The outer bearing of a driven wheel needs a housing that reaches from the gear case into the wheel. Four per cart, 160 a year.

Measure outward from the case's outer face, on the wheel's axis. The case has a 100 mm bore and six M10 threads on a 126 circle; a 0.5 mm shim lies on its face. The wheel turns round the housing: its cavity is 164 across, starts at 2.9 and ends at a boss at 52.9. The bearing is a 30209 taper roller with an 85 mm cup, 16 wide, its back at 36.9. Outside it runs a 45 × 62 × 8 lip seal. A 68 mm gear hub turns inside, up to 13.3.

The bearing passes on 37 kN. Grease must stay in, and the cup must be removable.

All its working faces are round and share an axis, so it is turned from C45, with spigot and seats cut in one chucking to keep the bearing true to the case.

A 99.96 spigot, 16 long, centres it. A groove there holds a 95 × 2.5 O-ring. The flange is 150 across and 14 thick, with six 11 mm holes, and clears the wheel's cavity by 7. Beyond it a 104 mm neck runs out to 2 mm from the wheel's boss.

The neck's bore is 87. The gear hub turns freely in it, and the cup slides through to its tight 84.96 seat. Behind the cup, a relief 76 across and 3 deep clears the rollers' cage and gives a puller room. The seal sits beyond, against a lip of 54.

The bearing's load acts 28 from the flange's seat: 37,000 × 28 / 56,000 mm³ = 19 N/mm², far below C45's yield of about 275, so the housing is strong enough. The neck is stiff too: over its 2,550 mm² it gives 2 × 37,000 × 28 / (2,550 × 80,000) = 0.01 mm in shear, and bending adds less than 0.001.

CAD program (build123d, mm):

```python
"""Bearing housing. Reaches into the wheel, so that the outer bearing stands under the tread.
z = 0 is the spigot's inner end, 15.5 mm inside the case's outer face; z points outward, to the wheel."""

import math
from build123d import *

DRIVE_OUT = 285
DRIVE_W = 100
DRIVE_DISH = (164, 50)
ROCKER_L = 196
LID_T = 24.6
CASE_T = 59.5
OUTER_TAPER = (45, 85, 20.75, 19, 16)
CUP_DEPTH, SEAL, SEAL_LIP = 17, (45, 62, 8), (54, 3)
CAGE_ROOM = (76, 3)
HOUSING_D, HOUSING_BORE, HOUSING_SPIGOT, HOUSING_FLANGE, HOUSING_PCD, HOUSING_GAP = 104, 87, (100, 16), (150, 14), 126, 2
SHIM_T = 0.5  # picked from 0.1 to 1, to give the taper bearings 0.03 to 0.08 of end play
O_RING_GROOVE = (96, 3.4)
O_RING_LAND = 5
LID_AT = ROCKER_L / 2
CASE_AT = LID_AT + LID_T
SHIM_AT = CASE_AT + CASE_T
HUB_AT = DRIVE_OUT - DRIVE_W
HOUSING_AT, HUB_BOSS_AT = SHIM_AT + SHIM_T - HOUSING_SPIGOT[1], HUB_AT + DRIVE_DISH[1]
HOUSING_L = HUB_BOSS_AT - HOUSING_GAP - HOUSING_AT
SEAL_AT = HOUSING_AT + HOUSING_L - SEAL_LIP[1] - SEAL[2]
OUTER_CUP_AT = SEAL_AT - CAGE_ROOM[1]
CLEARANCE = {3: 3.4, 4: 4.5, 5: 5.5, 6: 6.6, 8: 9, 10: 11, 12: 13.5, 16: 17.5}
SLIP = 0.02
LEAD_IN = 0.8
OUTER_FIT = 0.04
UNDER = (Align.CENTER, Align.CENTER, Align.MAX)


def polar(radius, angle, x=0, y=0):
    return (x + radius * math.cos(math.radians(angle)), y + radius * math.sin(math.radians(angle)))


def bolt_circle(diameter, count, start=0, x=0):
    return [polar(diameter / 2, start + 360 * k / count, x) for k in range(count)]


def level(z):
    return Plane.XY.offset(z)


HOUSING_SCREWS = bolt_circle(HOUSING_PCD, 6)


def on(face, points):
    """Places on a face (a Plane, or a function that turns a point into a place), each with its z pointing out of the metal."""
    return [face(p) if callable(face) else face.location * Location(p) for p in points]


def holes(face, points, diameter, depth):
    with Locations(*on(face, points)):
        Cylinder(diameter / 2, depth, align=UNDER, mode=Mode.SUBTRACT)


def half_section(outside, inside=(), edge=LEAD_IN):
    """Half of a turned piece, from steps of (diameter, length) or cones of (diameter, length, end diameter) along z. Its outer corners are chamfered, and a slight step up is a taper."""
    def stairs(steps):
        z, points = 0, []
        for diameter, length, *cone in steps:
            taper = 2 if points and 0 < diameter / 2 - points[-1][0] < 0.6 else 0
            points += [(diameter / 2, z + taper), ((cone or [diameter])[0] / 2, z + length)]
            z += length
        return points

    corners = stairs(outside) + stairs(inside or [(0, sum(step[1] for step in outside))])[::-1]
    points = []
    for before, corner, after in zip([corners[-1], *corners], corners, [*corners[1:], corners[0]]):
        into, out = Vector(corner) - Vector(before), Vector(after) - Vector(corner)
        size = min(edge, 0.3 * into.length, 0.3 * out.length) if corner[0] and into.cross(out).Z > 0 and into.dot(out) == 0 else 0
        points += [Vector(corner) - into.normalized() * size, Vector(corner) + out.normalized() * size] if size else [Vector(corner)]
    with BuildSketch(Plane.XZ) as section:
        Polygon(*points, align=None)
    return section.sketch


FLANGE_TOP = HOUSING_SPIGOT[1] + HOUSING_FLANGE[1]

outside = [(HOUSING_SPIGOT[0] - 2 * SLIP, HOUSING_SPIGOT[1]), HOUSING_FLANGE, (HOUSING_D, HOUSING_L - FLANGE_TOP)]
inside = [(HOUSING_BORE, OUTER_CUP_AT - CUP_DEPTH - HOUSING_AT), (OUTER_TAPER[1] - OUTER_FIT, CUP_DEPTH), CAGE_ROOM, SEAL[1:], SEAL_LIP]
with BuildPart() as housing:
    revolve(half_section(outside, inside), Axis.Z)
    with BuildSketch(level(O_RING_LAND)):
        Circle(HOUSING_SPIGOT[0] / 2)
        Circle(O_RING_GROOVE[0] / 2, mode=Mode.SUBTRACT)
    extrude(amount=O_RING_GROOVE[1], mode=Mode.SUBTRACT)
    holes(level(FLANGE_TOP), HOUSING_SCREWS, CLEARANCE[10], HOUSING_FLANGE[1])

result = housing.part
```
